A toy robot's left foot is split down its middle; this is the outward half. Datum: x rearward, y up from the floor, z outward from the split.

- Inner half: screw seats at (-39.5, 16.5), (-29.5, 60), (26.5, 46.5), ending at z = 6.
- Gearbox: 2.9 mm holes at (-4.3, 16.7) and (19, 36.3), face at z = 6.5; it reaches z = 19. Under the axle its case comes down to y = 4.11 at z = 6.5 and y = 4.25 at z = 17.5.
- Wheel 30 × 8, axle at (17, 15). Roller 14 × 8 on a 2 × 16 pin at (-32.5, 7). Both are centred on the split.
- Trim: seat at z = 23.5, 2.6 mm pegs at (-25, 31.7) and (13, 31.7).
- Cover above y = 35.5: inside, x = -47.2 to 37.2, y to 75.7, z to 25.7. Its boss ends at x = -20.5, y = 67.8, on the split.
- Screws: 2.6 × 8 tapping. The cover's is driven from below, through the roller's opening.
- Stop backward rocking within 5°.
- 90 N downward pull, falls from 850 mm.
- 100,000 a year.

Every feature of this half opens along z, so it is moulded in ABS with the parting on the split and no side cores. Beside the cover's boss the tongue's two ends are cut square, 6.6 mm apart; if they followed the round 6.2 mm opening, they would overhang it by 0.24 mm a side and catch on the core. Walls are 2 mm.

Bosses 5.2 mm across take the screws: three meet the inner half's seats at z = 6, and two carry the gearbox at z = 6.5. The gearbox would not clear a plain sole, whose inner face is at y = 4.11 at z = 6.5 and y = 4.44 at z = 17.5: the case would touch it at the near end and run 0.2 mm into it at the far end. So the sole has a pocket inside, from x = 11 to 23 and from the wheel's opening to z = 18. Its floor rises with the draft of the case, from y = 3.8 to 3.95; that gives the case 0.3 mm of room and leaves 1.4 mm of sole at the thinnest. A 1.2 mm tongue round the edge locates the halves and helps three screws with the 90 N pull, about 30 N each if they share it evenly.

The sole is 2 mm off the floor. A heel runs back to x = 45, 28 mm behind the axle, so the robot rocks atan(2/28) = 4° before it lands.

Wheel and roller openings are cut half into each foot half. The roller's pin lies in a blind 2.12 mm bore and is trapped when the foot closes. A recess 1.5 mm deep forms the trim's seat, with 2.9 mm holes for heat-staked pegs. Near the top, half a shelf 1.8 mm thick, hung on two webs, supports the cover's boss.

CAD program (CadQuery, mm):

```python
"""Left foot outer."""

import math
import cadquery as cq

WALL, THIN, RIB = 2.0, 1.5, 1.3
LIP_H = 1.2
LIP_IN = 1.05
DRAFT = 0.7
SHUT_DRAFT = 3
BIG_PILOT = 2.05
BIG_CLEAR = 2.9
BIG_BOSS = 5.2
WELL_FLOOR = 1.8
STAKE_HOLE = 2.9
FOOT_W = 25
FOOT_R = 9
SOLE = 2
FOOT_PROFILE = [(-47, SOLE, 16), (37, SOLE, 14), (37, 41, 12), (22.7, 75.5, 10), (-32.7, 75.5, 10), (-47, 41, 12)]
TOE, TOE_W = [(-48.2, 35.2), (-50.7, 21.3, 1), (-40.8, SOLE, 1), (-28, SOLE), (-28, 35.2)], 18
HEEL, HEEL_W = [(22, SOLE), (45, SOLE, 1), (45, 10, 3), (35, 20), (22, 20)], 10  # a long heel, level with the sole, catches the robot when it rocks back
TOE_RIBS, TOE_RIB = [(13.8, 14.5), (8.2, 16)], (2.6, 1.2)
PANEL, PANEL_DEPTH = [(-37.5, 14.5, 3), (27, 14.5, 3), (27, 40, 3), (18, 62, 3), (-28.5, 62, 3), (-37.5, 40, 3)], 1.5
TRIM_X = -6
TRIM_Y = 31.7
TRIM_SPAN = 19
FOOT_SCREWS, FOOT_JOINT = [(-39.5, 16.5), (-29.5, 60), (26.5, 46.5)], 6
COVER_SCREW, SHELF_Y = -20.5, 66
WHEEL_D = 30
WHEEL_W = 8
AXLE_Y = 17
DRIVE_LEAN = 40
ROLLER_D, ROLLER_W, ROLLER_Y, ROLLER_PIN = 14, 8, -32.5, 16
SHAFT_FREE = 2.12
CASE_Z = 5
CASE_MOUNTS = [(15, 15.2), (15, -15.2)]


def tan(angle):
    return math.tan(math.radians(angle))


def rect(w, h, r=0, x=0, y=0):
    return [(x + i * w / 2, y + j * h / 2, r) for i, j in ((-1, -1), (1, -1), (1, 1), (-1, 1))]


def span(x0, x1, y0, y1):
    return rect(abs(x1 - x0), abs(y1 - y0), 0, (x0 + x1) / 2, (y0 + y1) / 2)


def outline(corners, inset=0):
    """The closed wire through the rounded corners, moved inward by inset."""
    points, turns = [cq.Vector(c[0], c[1], 0) for c in corners], []
    for k, corner in enumerate(corners):
        u = (points[k] - points[k - 1]).normalized()
        v = (points[(k + 1) % len(points)] - points[k]).normalized()
        at = points[k] + cq.Vector(-u.y - v.y, u.x + v.x, 0) * (inset / (1 + u.dot(v)))
        r = max(corner[2] - inset, 0.1) if len(corner) > 2 and corner[2] else 0
        half = math.acos(u.dot(v)) / 2
        middle = at + (v - u).normalized() * (r * (1 / math.cos(half) - 1))
        turns.append((at - u * (r * math.tan(half)), middle, at + v * (r * math.tan(half)), r))
    last = turns[-1][2]
    wire = cq.Workplane("XY").moveTo(last.x, last.y)
    for start, middle, end, r in turns:
        if (start - last).Length > 1e-6:
            wire = wire.lineTo(start.x, start.y)
        if r:
            wire = wire.threePointArc(middle, end)
        last = end
    return wire.close()


def slab(corners, z0, z1, draft=0, inset=0):
    """An extrusion that has its outline at z0 and narrows toward z1."""
    solid = outline(corners, inset).extrude(abs(z1 - z0), taper=draft)
    if z1 < z0:
        solid = solid.mirror("XY")
    return solid.translate((0, 0, z0))


def rib(corners, tip, root, draft=DRAFT, inset=0):
    """An extrusion that has its outline at the tip and grows toward its root."""
    return slab(corners, root, tip, draft, inset - abs(root - tip) * tan(draft))


def rod(start, way, d, length):
    return cq.Workplane(obj=cq.Solid.makeCylinder(d / 2, length, cq.Vector(*start), cq.Vector(*way)))


def post(x, y, d, tip, root, draft=DRAFT):
    """A boss, or the pin that cores a hole: d across at the tip."""
    h = abs(root - tip)
    cone = cq.Solid.makeCone(d / 2, d / 2 + h * tan(draft), h, cq.Vector(x, y, tip), cq.Vector(0, 0, root - tip))
    return cq.Workplane(obj=cone)


def hole(x, y, d, z0, z1):
    return rod((x, y, z0), (0, 0, z1 - z0), d, abs(z1 - z0))


def pilot(x, y, d, mouth, end):
    """A deep cored hole for a screw or a pin: d across 2 mm in, and drafted."""
    return post(x, y, d - 2 * (abs(end - mouth) - 2) * tan(DRAFT), end, mouth)


def lip():
    """The tongue that stands on one half shell."""
    foot, toe, heel = [slab(corners, -LIP_H, 0, inset=LIP_IN) for corners in (FOOT_PROFILE, TOE, HEEL)]
    return foot.union(toe).union(heel)


DRIVE = cq.Location(cq.Vector(AXLE_Y, WHEEL_D / 2, 0), cq.Vector(0, 0, 1), 90 + DRIVE_LEAN)
TRIM_STAKES = [(TRIM_X + s * TRIM_SPAN, TRIM_Y) for s in (1, -1)]
TRIM_Z = FOOT_W - PANEL_DEPTH


def in_foot(x, y):
    return (DRIVE * cq.Location(cq.Vector(x, y, 0))).toTuple()[0][:2]


def rounded_slab(corners, top, draft, inset, past, radius):
    return slab(corners, -past, top - inset, draft, inset - past * tan(draft)).edges(">Z").fillet(radius)


def foot_body(inset, past=0):
    body = rounded_slab(FOOT_PROFILE, FOOT_W, 1, inset, past, FOOT_R - inset)
    for corners, width in ((TOE, TOE_W), (HEEL, HEEL_W)):
        body = body.union(slab(corners, -past, width - inset, 1, inset - past * tan(1)))
    return body


def foot_outer_body(inset, past=0):
    return foot_body(inset, past).cut(rib(PANEL, TRIM_Z - inset, FOOT_W + 1, 20, -inset * 0.7))


def foot_notches():
    """Half of the openings for wheel, roller, the boss of the cover and the driver of its screw."""
    top = WHEEL_W / 2 + 1.5
    disc = post(AXLE_Y, WHEEL_D / 2, WHEEL_D + 3, top, -3, SHUT_DRAFT).intersect(slab(rect(60, 20, 0, AXLE_Y), -3, 9))
    wheel = rib(rect(WHEEL_D - 5, 20, 0, AXLE_Y, -2), top, -3, SHUT_DRAFT).union(disc)
    roller = rib(span(ROLLER_Y - ROLLER_D / 2 - 0.7, COVER_SCREW + 3.3, -30, SOLE + 3.5), ROLLER_W / 2 + 0.9, -3, SHUT_DRAFT)
    return [wheel, roller, rod((COVER_SCREW, SHELF_Y + WALL + 2, 0), (0, 1, 0), BIG_BOSS + 1, 40)]


def toe_ribs():
    (x0, y0, _), (x1, y1, _) = TOE[1:3]
    lean = math.degrees(math.atan2(x1 - x0, y0 - y1))
    return [
        slab(rect(2 * TOE_RIB[1], TOE_RIB[0], 0.5), 0, w, 1)
        .rotate((0, 0, 0), (0, 0, 1), lean)
        .translate((x0 + (y0 - y) * tan(lean), y, 0))
        for y, w in TOE_RIBS
    ]


def foot_insides():
    """What both halves share inside: the bearing of the roller and the shelf for the cover's screw, hung on two webs."""
    y = ROLLER_D / 2
    bearing = rib([(ROLLER_Y - 2, SOLE), (ROLLER_Y + 2, SOLE), (ROLLER_Y + 2, y + 2.2, 1.9), (ROLLER_Y - 2, y + 2.2, 1.9)], ROLLER_W / 2 + 0.3, FOOT_W)
    webs = [rib(span(x - RIB / 2, x + RIB / 2, SHELF_Y + 0.5, FOOT_PROFILE[3][1]), 0, FOOT_W) for x in (COVER_SCREW - 4.3, COVER_SCREW + 4.3)]
    return [bearing, *webs, rib(span(COVER_SCREW - 5.2, COVER_SCREW + 5.2, SHELF_Y, SHELF_Y + WELL_FLOOR), 0, FOOT_W)]


def foot_holes():
    return [hole(ROLLER_Y, ROLLER_D / 2, SHAFT_FREE, 0, ROLLER_PIN / 2 + 0.3), rod((COVER_SCREW, SHELF_Y - 1, 0), (0, 1, 0), BIG_CLEAR, 4)]


def make_left_foot_outer():
    mounts = [in_foot(*p) for p in CASE_MOUNTS]
    inside = [
        *foot_insides(),
        *[post(x, y, BIG_BOSS, FOOT_JOINT, FOOT_W) for x, y in FOOT_SCREWS],
        *[post(x, y, BIG_BOSS, CASE_Z + THIN, FOOT_W) for x, y in mounts],
    ]
    cavity = foot_outer_body(WALL, 3)
    for solid in inside:
        cavity = cavity.cut(solid)

    # The tongue ends square beside the cover's boss, clear of its round opening
    tongue = lip().cut(slab(rect(BIG_BOSS + 1.4, 20, 0, COVER_SCREW, 80), -3, 1))
    half = foot_outer_body(0).union(tongue)
    for solid in toe_ribs():
        half = half.union(solid)
    half = half.cut(cavity)

    cuts = [
        *foot_notches(),
        *foot_holes(),
        rib(span(11, 23, 3.95, 6), 18, CASE_Z),  # a pocket in the sole clears the gearbox
        *[pilot(x, y, BIG_PILOT, FOOT_JOINT, TRIM_Z - WALL - (x < -35)) for x, y in FOOT_SCREWS + mounts],
        *[hole(x, y, STAKE_HOLE, TRIM_Z - WALL - 1, FOOT_W) for x, y in TRIM_STAKES],
    ]
    for solid in cuts:
        half = half.cut(solid)
    return half


result = make_left_foot_outer()
```
